A field robot's charging socket is already watertight, but mud must be kept out of its contacts. Design the cap, 300 a year. Measure from the socket's axis and the floor of its recess.
- The socket's flange is 14 mm across and 3 mm high.
- The recess is 17 mm across and 2 mm deep to the deck. Its lowest 1 mm is undercut to 18.2 mm.
- A channel 6.2 mm wide and as deep as the recess runs 14.5 mm out from the axis on one side.
- On the other side, 15.5 mm from the axis, the deck has an M2.5 thread for a 4 mm button-head screw.
- It opens with a gloved finger, cannot be lost, and stays on when the robot is thrown and lands upside down.
- It stands no more than 5 mm above the deck.

A cap that stretches, snaps and hangs on its own strap can be a single piece of rubber. I mould it in silicone, which stays supple in the cold.

The cup's bore is 13.4 mm, so it stretches about 4% over the 14 mm flange. Wall and top are 1.6 mm thick, and the top stands 2.6 mm above the deck. A bead 17.9 mm across lies in the undercut and catches 0.45 mm a side under the recess's edge. Whether that holds it in a hard landing is to be tested.

The tab is 5 mm wide and ends 12 mm from the axis, flush with the deck. Under its 1.2 mm thickness 0.8 mm stays free, and 2.5 mm beyond its end, so its end can be caught and lifted; with thick gloves that is to be tested. Opposite, a 1.8 mm strap runs to a 2.6 mm hole for the tether's screw.

The part in build123d (millimetres):

```python
"""Charge cap. Stretches over the flange of the charging socket and snaps into the lid; lifted by its tab, kept by its tether."""

from build123d import *

CHARGE_SEAT_D = 17
CHARGE_SEAT_DEPTH = 2
CHARGE_FLANGE_D = 14
CHARGE_FLANGE_T = 3
CHARGE_UNDERCUT, CHARGE_BARB, CHARGE_WALL = (18.2, 1), 0.45, 1.6  # the cap's bead snaps under the seat's edge
TAB_L = 12
TAB_W = 5
TAB_T = 1.2
TETHER_L = 15.5
TETHER_T = 1.8
UP, DOWN = (Align.CENTER, Align.CENTER, Align.MIN), (Align.CENTER, Align.CENTER, Align.MAX)


def hole(d, depth):
    Cylinder(d / 2, depth, align=DOWN, mode=Mode.SUBTRACT)


def outline(points, radius=0):
    """A closed outline with its corners rounded."""
    with BuildSketch(mode=Mode.PRIVATE) as sketch:
        with BuildLine():
            Polyline(*points, close=True)
        make_face()
        if radius:
            fillet(sketch.vertices(), radius)
    return sketch.sketch


def rounded_outline(points):
    """A closed outline; a third number rounds that corner."""
    with BuildSketch(mode=Mode.PRIVATE) as sketch:
        add(outline([p[:2] for p in points]))
        for x, y, radius in (p for p in points if len(p) == 3):
            fillet(sketch.vertices().sort_by_distance((x, y, 0))[0], radius)
    return sketch.sketch


def oval(length, radius):
    """Two half circles, the first about the origin and the second along +x."""
    with BuildSketch(mode=Mode.PRIVATE) as sketch:
        with Locations((length / 2, 0)):
            SlotCenterToCenter(length, 2 * radius) if length else Circle(radius)
    return sketch.sketch


def turned(points):
    """Revolves (radius, z) points about z."""
    revolve(Plane.XZ * rounded_outline(points), Axis.Z)


radius, bead, top = CHARGE_SEAT_D / 2 - 0.2, CHARGE_SEAT_D / 2 + CHARGE_BARB, CHARGE_FLANGE_T + CHARGE_WALL
with BuildPart() as cap:
    turned([(0, 0), (radius, 0), (bead, 0.6), (bead, CHARGE_UNDERCUT[1] - 0.1), (radius, CHARGE_UNDERCUT[1] - 0.1), (radius, top, 0.8), (0, top)])
    deck = Plane.XY.offset(CHARGE_SEAT_DEPTH)
    extrude(deck * Rot(0, 0, 180) * oval(TAB_L - TAB_W / 2, TAB_W / 2), TAB_T, dir=(0, 0, -1))
    extrude(deck * oval(TETHER_L, TAB_W / 2), TETHER_T, dir=(0, 0, 1))
    with Locations((TETHER_L, 0, top)):
        hole(2.6, top)
    Cylinder(CHARGE_FLANGE_D / 2 - 0.3, CHARGE_FLANGE_T, align=UP, mode=Mode.SUBTRACT)

result = cap.part
```
